Design a cover that closes one side of an axle bearing's housing and lets the turning shaft through. Distances count from the housing's face.

- Housing: bore 160 mm, six M10 threads on a 188 mm circle, outer diameter 220.
- In some places a locating ring, 148 mm in inner diameter, lies 10 mm inside the bore. The cover must hold it against a side thrust of 10 kN.
- The shaft's sleeve is 110 mm in diameter.
- Shaft seal: 110 x 130 x 12 mm. Depending on the place, its lip points in or out.
- A wheel turns 25 mm from the housing's face. Screw heads are 6.4 mm high.
- Grease inside, grinding dust outside.
- Yearly need: 360.

All faces are concentric, and the seal must run true to the bore, so the cover is turned from S235 tube and then drilled.

A spigot of 159.92 mm centres it and reaches 10 mm in, to the locating ring. Its end is relieved to 144 mm, so it presses only near the rim, where the ring is.

The flange is 215 mm across and 12 mm thick. That equals the seal's width, so the seal sits flush in a 130 mm bore that is open to the outside, and can be pressed in either way round. Behind it a lip with a 114 mm bore stops the seal and clears the sleeve by 2 mm all round. With screw heads the cover stands 18.4 mm high, 6.6 mm from the wheel.

The thrust bends the flange over the 18 mm or so between spigot and screws, with about 14 MPa. Six 11 mm holes take the screws, and flange sealant closes the joint.

The part in FreeCAD (millimetres):

```python
"""Seal cover. It is bedded on flange sealant."""

import math
import FreeCAD as App
import Part
from FreeCAD import Vector

LEAD_IN = 1
COLLAR_D = 110
ROLLER_D = 160
COVER_D = 215
COVER_T = 12
COVER_SPIGOT = 10
COVER_CIRCLE = 188
COVER_SCREWS = 6
COVER_HOLE = 11
COVER_RELIEF_D = 144
DRIVE_SEAL = (COLLAR_D, 130, 12)


def circle_of(d, count, start=0):
    angles = [math.radians(start + k * 360 / count) for k in range(count)]
    return [(d / 2 * math.cos(a), d / 2 * math.sin(a)) for a in angles]


def shaft_line(steps):
    """The outline (diameter, z) of a stepped shaft, with a lead-in on every edge."""
    line = []
    for k, (d, start, end) in enumerate(steps):
        before, after = steps[k - 1][0] if k else 0, steps[k + 1][0] if k + 1 < len(steps) else 0
        line += [(d - 2 * LEAD_IN, start), (d, start + LEAD_IN)] if d > before + 2 * LEAD_IN else [(d, start)]
        line += [(d, end - LEAD_IN), (d - 2 * LEAD_IN, end)] if d > after + 2 * LEAD_IN else [(d, end)]
    return line


def bore_line(steps):
    """The outline (diameter, z) of a stepped bore, with a lead-in at both mouths."""
    line = [(d, z) for d, start, end in steps for z in (start, end)]
    (d0, z0), (d1, z1) = line[0], line[-1]
    return [(d0 + 2 * LEAD_IN, z0), (d0, z0 + LEAD_IN), *line[1:-1], (d1, z1 - LEAD_IN), (d1 + 2 * LEAD_IN, z1)]


def turned(steps, bores=()):
    """A turned body about z; steps and bores: (diameter, from, to)."""
    inside = bore_line(bores) if bores else [(0, steps[0][1]), (0, steps[-1][2])]
    points = [Vector(d / 2, 0, z) for d, z in shaft_line(steps) + inside[::-1]]
    profile = Part.Face(Part.makePolygon(points + points[:1]))
    return profile.revolve(Vector(0, 0, 0), Vector(0, 0, 1), 360)


COVER_SPOTS = circle_of(COVER_CIRCLE, COVER_SCREWS, 30)
COVER_STEPS = [(ROLLER_D - 0.08, -COVER_SPIGOT, 0), (COVER_D, 0, COVER_T)]
SEAL_BORES = [(COVER_RELIEF_D, -COVER_SPIGOT, -5), (COLLAR_D + 4, -5, 0), (DRIVE_SEAL[1], 0, COVER_T)]

part = turned(COVER_STEPS, SEAL_BORES)
holes = [Part.makeCylinder(COVER_HOLE / 2, COVER_T + 2, Vector(x, y, -1)) for x, y in COVER_SPOTS]

result = part.cut(holes)
Part.show(result)
```
